We need the closing member of a normally closed gas valve that lifts only 0.025 mm. Take the seat's plane as z = 0.

The seat is a flat ring, 3 mm bore and 5 mm outside. Two 0.12 mm diaphragms with 5.6 mm bores hang the part: the lower one's top side is at z = 1.6, the upper one's underside at z = 8.4. Weld rings 7 mm outside, 5.6 mm bore and 0.4 thick lie on their outer sides, and the seams go through ring and foil into this part. A crosshead 3.6 mm thick with a 4 mm bore is welded on, its underside at z = 9.4. On the axis, a 5 mm capacitive probe at z = 13.1 reads this part's end across 0.1 mm.

A spring presses down with 55 N; the actuator lifts with up to 64 N. The lower end meets CHF3 and must be corrosion resistant and weldable. Yearly need: 4,000.

Every feature is round and on one axis, so this is a turned part, in 316L for the gas and the welds.

The nose is 5.5 mm across and overlaps the 5 mm seat by 0.25 mm all round. From z = 1.6 to 8.4 the neck grows to 7 mm. Its two shoulders set the distance between the diaphragms and back up the weld rings, which have the same outside diameter. Above the neck the part returns to 5.5 mm up to z = 9.4, a shoulder for the crosshead. A 3.97 mm pin then fills the crosshead's bore and ends at z = 13.0, level with its top.

The probe therefore reads the same piece that closes the seat, with no joint between. Load hardly matters: 64 N on the pin is 5 MPa. Both ends get stock for lapping after welding, and the part is electropolished.

The part in OpenSCAD (millimetres):

```openscad
// Poppet.

$fn = 96;

ring_h = 1;
body_h = 9;
recess_h = 0.6;
nose_d = 5.5;
neck_d = 7;
pin_d = 4;
pin_play = 0.03;
cross_t = 3.6;
cross_gap = 0.4;
neck_z = ring_h + recess_h;
neck_top = body_h - recess_h;
cross_top = body_h + cross_gap + cross_t;

module poppet() {
    cylinder(d = nose_d, h = body_h + cross_gap);
    cylinder(d = pin_d - pin_play, h = cross_top);  // its end is the probe's target
    translate([0, 0, neck_z])
        cylinder(d = neck_d, h = neck_top - neck_z);
}

poppet();
```
